- Holds a round optical filter, or a plain ring of the same size, in the top of a light-measuring head. It comes off whenever the filter is changed.
- Datum: light axis on the head's flat top, mm.
- Filter: 12.7 across, 3 thick, in a pocket 13 across and 3.1 deep.
- Tweezer notches 4.5 wide run out from the pocket to 10 from the axis, at −30° and 150°. They must be covered.
- M3 threads, 6 deep, at (10, 5) and (−10, −5).
- The light path needs 9 mm clear.
- The detector's holder stands on top of this part, round a 14 mm opening, and must sit flat. A seal runs round the outside, so stay within 30.4 × 20.4 with 3.2 corners.
- No bright surfaces near the light. 200 a year.

This is a flat part, so it is laser cut from 3 mm 6061 sheet, countersunk, tumbled and anodised black.

The hole is 10 mm. That clears the 9 mm light path and leaves a lip of 1.35 mm all round over a 12.7 mm filter. The outline, 30 × 20 mm with 3 mm corners, covers both tweezer notches and stays inside the seal.

The detector's holder has to sit flat on the plate, so the two M3 screws have countersunk heads. The countersinks are 1.9 mm deep, which a 3 mm sheet takes with metal to spare. With M3 × 8 screws, 5 mm of thread engages in the 6 mm holes.

The part in FreeCAD (millimetres):

```python
"""Cover plate."""

import FreeCAD as App
import Part
from FreeCAD import Vector

ROD_D = 10
RETAINER = (30, 20, 3)
RETAINER_HOLES = [(10, 5), (-10, -5)]


def bore(d, depth, at):
    return Part.makeCylinder(d / 2, depth, at - Vector(0, 0, depth))


def sunk(d, depth, at):
    """A clearance hole for an ISO 10642 head."""
    height = 0.62 * d
    head = Part.makeCone(d / 2, 1.12 * d, height, at - Vector(0, 0, height))
    return head.fuse(bore(d + 0.4, depth, at))


length, width, thickness = RETAINER
plate = Part.makeBox(length, width, thickness, Vector(-length / 2, -width / 2, 0))
corners = [e for e in plate.Edges if e.BoundBox.ZLength > thickness / 2]
plate = plate.makeFillet(3, corners)
plate = plate.cut(bore(ROD_D, thickness, Vector(0, 0, thickness)))
for x, y in RETAINER_HOLES:
    plate = plate.cut(sunk(3, thickness, Vector(x, y, thickness)))

result = plate.removeSplitter()
Part.show(result)
```
